- Carries a rotor pod at the end of a drone's arm and leads its cables through.
- Datum: the tube's inner end, mm along its axis.
- Inner joint: it is glued into a 30.1 bore from 0 to 45; an M3 bolt crosses it level at 39.75.
- Pod: a 30.1 split clamp holds it from 289 to 334, where the socket's floor is; an M3 bolt crosses it upright at 298.
- Inside: two 4 mm power leads and a 2.4 mm signal lead, laid in waves for slack.
- Rotor at 387: 117 N upward at most, and 3 N m of motor torque.
- The rotor must stay upright to the arm's fold.
- 360 a year; sun, rain and salt air.

Both joints fix the outside at 30 mm, so wall and material are what I choose. The largest moment is where the inner joint lets go, at 45 mm: 117 N × 342 mm = 40 N m. A 1.5 mm wall has a section modulus of 912 mm³, which gives 44 MPa. 6061-T6 bears that easily. Taken as a plain cantilever, the tube bends about 1.7 mm at the rotor under full thrust, which I accept.

The 27 mm bore leaves ample room for the leads and their slack. The tube weighs about 120 g.

It is stock tube, sawn to 334 mm and anodised. The two 3.2 mm cross holes stand at right angles to each other, and one jig drills both, because their angle sets the rotor upright. The level hole is at the inner end, where bending is greatest, and lies on the neutral axis there.

The model, in build123d:

```python
"""Arm tube."""

from build123d import *

CLOSE_M3 = 3.2  # ISO 273 fine hole
MOTOR_RADIUS = 702
FOLD_RADIUS = 262
NOSE_START = 32
LOCK_PITCH = 2
LOCK_TURNS = 8
TONGUE_END = 98
SLEEVE_L = 42
CROSS_BOLT_X = NOSE_START + SLEEVE_L + LOCK_PITCH * LOCK_TURNS + 5.5 / 2  # the inner joint's level bolt, counted from the arm's fold
ARM_D = 30
ARM_WALL = 1.5
ARM_GRIP = 45
SOCKET_FLOOR = -53
SOCKET_MOUTH = SOCKET_FLOOR - ARM_GRIP
POD_BOLT_X = SOCKET_MOUTH + 9
TUBE_START = FOLD_RADIUS + TONGUE_END - ARM_GRIP
TUBE_L = MOTOR_RADIUS + SOCKET_FLOOR - TUBE_START
TUBE_HOLES = (FOLD_RADIUS + CROSS_BOLT_X - TUBE_START, MOTOR_RADIUS + POD_BOLT_X - TUBE_START)
CUT = Mode.SUBTRACT


def facing(at, way):
    return Plane(origin=at, z_dir=way).location


with BuildPart() as part:
    with BuildSketch(Plane.YZ):
        Circle(ARM_D / 2)
        Circle(ARM_D / 2 - ARM_WALL, mode=CUT)
    extrude(amount=TUBE_L)
    with Locations(facing((TUBE_HOLES[0], 0, 0), (0, 1, 0)), Pos(TUBE_HOLES[1], 0, 0)):
        Hole(CLOSE_M3 / 2)

result = part.part
```
